A solenoid valve's armature slides in oil inside a pressure-tight tube, over which the dry coil is pushed. This part is the tube's rear section. Positions are from its front end, toward the rear.

- Front: enters a non-magnetic ring, 20 mm outside, with a counterbore 18.4 mm across and 4 mm deep. The joint must be tight and in line.
- Rear: a cap closes the tube at 21.8 mm. Its spigot is 16 mm across and 3.2 mm long, its shoulder 19.6 mm across. This joint must stay tight for good.
- Armature: 15.9 mm across, reaching to 16.6 mm at rest and 14.6 mm when shifted.
- Coil: slides over the tube and the finished joint with a 20.1 mm bore. Its steel end ring lies from 11.6 to 15.6 mm and sends the flux through the wall to the armature.
- Pressure inside: 157 bar, pulsing.
- 20,000 a year.

Flux has to cross this wall between coil and armature, so the tube is soft S235. A non-magnetic wall would add 2 mm of gap on each side, where the two running clearances now add only 0.1 mm.

The bore is 16 mm and the outside 20 mm. At 157 bar the 2 mm wall sees 15.7 × 16 / (2 × 2) = 63 MPa. At the front it steps down to 18.4 mm over 4 mm, which centres it in the ring and gives a long brazed lap. The pressure's 4.2 kN over π × 18.4 × 4 = 231 mm² makes 18 MPa in shear.

At the rear the outside tapers to 19.6 mm over the last 0.5 mm. The cap is welded on there, and the bead can be dressed below 20 mm, so that the coil slides over it.

It is turned from tube in one chucking, so bore and lap run true to each other. The outside is ground after brazing, in line with its neighbours, and then zinc-plated; the bore stays bare. So do the rear face and the last 3 mm of the outside, since the cap is welded on afterwards and zinc would leave pores and cracks in the weld.

The part in OpenSCAD (millimetres):

```openscad
// Guide tube.

$fn = 96;

eps = 0.01;

EDGE = 0.5;
TUBE_D = 20;
TUBE_BORE = 16;
WELD_D = 19.6;  // the cap lies under the tube's diameter, so that the dressed bead clears the coil
LAP_D = 18.4;
LAP_L = 4;
GUIDE_TUBE_L = 21.8;

difference() {
    union() {
        cylinder(d = LAP_D, h = LAP_L + eps);
        translate([0, 0, LAP_L])
            cylinder(d = TUBE_D, h = GUIDE_TUBE_L - EDGE - LAP_L);
        translate([0, 0, GUIDE_TUBE_L - EDGE])
            cylinder(d1 = TUBE_D, d2 = WELD_D, h = EDGE);
    }
    translate([0, 0, -eps])
        cylinder(d = TUBE_BORE, h = GUIDE_TUBE_L + 2 * eps);
}
```
